Inside a toy drone, a flat lithium pouch cell lies loose-topped under the circuit board. Something has to keep it down without hurting it.

- Gap between the cell's top and the board's underside: 3.2 mm. The part is glued to the board before the cell is laid in.
- Cell: 7.2 g, flat top 20 mm wide and 24 mm long. With age it may swell by about 0.7 mm.
- Two leads, 0.8 mm thick, run lengthwise over the cell, their centres 3.8 mm to each side of the middle. One crosses the middle 9 mm behind the cell pocket's centre.
- The craft may fall 1 m; the cell must not rattle.
- 5 to 40 °C. One per drone, 100,000 a year.

A hard rib would press into the pouch as it swells, so this is a block of soft foam, die cut from sheet.

It is 4 mm thick when free. The 3.2 mm gap squeezes it by a fifth, which keeps a light push on the cell from the first day. If the cell swells by 0.7 mm, the gap falls to 2.5 mm and the foam is squeezed by 38%, still without a hard stop.

The leads set the width: their inner sides are 6.8 mm apart, so a 6 mm pad leaves 0.4 mm to each. At 10 mm long it ends 5 mm from the centre, well short of the crossing lead. The corners are rounded at 0.8 mm so they don't lift.

CAD program (FreeCAD, mm):

```python
"""Cell pad."""

import FreeCAD as App
import Part
from FreeCAD import Vector

PAD_R = 0.8
CELL_PAD_W, CELL_PAD_L, CELL_PAD_T = 6, 10, 4  # drawn free; the gap between cell and board squeezes it by a fifth, and the cell can swell into it

wide = CELL_PAD_W
long = CELL_PAD_L
thick = CELL_PAD_T

foam = Part.makeBox(wide, long, thick, Vector(-wide / 2, -long / 2, 0))
upright = [e for e in foam.Edges if abs(e.CenterOfMass.z - thick / 2) < 1e-6]
foam = foam.makeFillet(PAD_R, upright)

result = foam
Part.show(result)
```
